Customers want to bolt their own sensors to the lid of a mobile robot's control cabinet, anywhere along its length.
- Their fixings are M6 slot nuts for 10 mm slots: 19 mm wide and 6 mm thick, with a neck 9.6 mm wide.
- The lid is thin, flat aluminium sheet. Two M5 threads, 361 mm apart, take button-head screws from above. The rear one is in the lid; the front one is in the cabinet's front flange, under a clearance hole in the lid, so that its screw also holds the lid down. The heads are 9.5 mm across and 2.75 mm high.
- There is room for 50 mm beyond the rear thread and 21 mm beyond the front one.
- Each side of the lid carries up to 50 N of kit.
- Outdoors, with splashes.
- 200 a year.

Fixing kit anywhere along the lid calls for one undercut slot from end to end. That is a constant section, so the rail is an extrusion in 6063-T6, sawn to 396 mm and drilled twice.

The slot is 20 mm wide under a 10.2 mm mouth, which suits the nut and also lets the 9.5 mm screw heads through from above. The rail is kept low, at 13 mm: a 3 mm floor, a 7 mm slot and 3 mm lips. It is 30 mm wide, which leaves 5 mm of wall beside the slot and spreads the load on the thin lid.

The low section has a price. The screw heads stand in the slot, and a 6 mm nut can't pass over them. Nuts for use between the two screws must be slid in before both screws are in place. To add one later, lift the rear screw out through the mouth, slide the nut in from that end and put the screw back. The front screw stays in, as it holds the lid down.

The model, in CadQuery:

```python
"""Lid rail. It lies along x with its front end at +x and its underside on z = 0; x = 0 is 295 mm ahead of the rear thread."""

import cadquery as cq

RAIL_W, SLOT_MOUTH, SLOT_LIP, SLOT_W, SLOT_DEPTH = 30, 10.2, 3, 20, 10
LID_RAIL_X = (-312, 84)
LID_RAIL_H = 13
LID_RAIL_SCREW_X = (-295, 66)
CLEAR = {3: 3.4, 4: 4.5, 5: 5.5, 6: 6.6, 8: 9, 10: 11}


def both_sides(half):
    """An outline's points on +x, then their mirror images."""
    return [*half, *[(-x, y) for x, y in half[::-1]]]


def rail_section(high):
    """A slot-10 mounting rail."""
    half, lip = RAIL_W / 2, high - SLOT_LIP
    return both_sides([(half, 0), (half, high), (SLOT_MOUTH / 2, high), (SLOT_MOUTH / 2, lip), (SLOT_W / 2, lip), (SLOT_W / 2, high - SLOT_DEPTH)])


def rail(high, ends, screws):
    floor = high - SLOT_DEPTH
    return (
        cq.Workplane("YZ", origin=(ends[0], 0, 0))
        .polyline(rail_section(high))
        .close()
        .extrude(ends[1] - ends[0])
        .copyWorkplane(cq.Workplane("XY", origin=(0, 0, floor)))
        .pushPoints([(x, 0) for x in screws])
        .hole(CLEAR[5], floor)
    )


result = rail(LID_RAIL_H, LID_RAIL_X, LID_RAIL_SCREW_X)
```
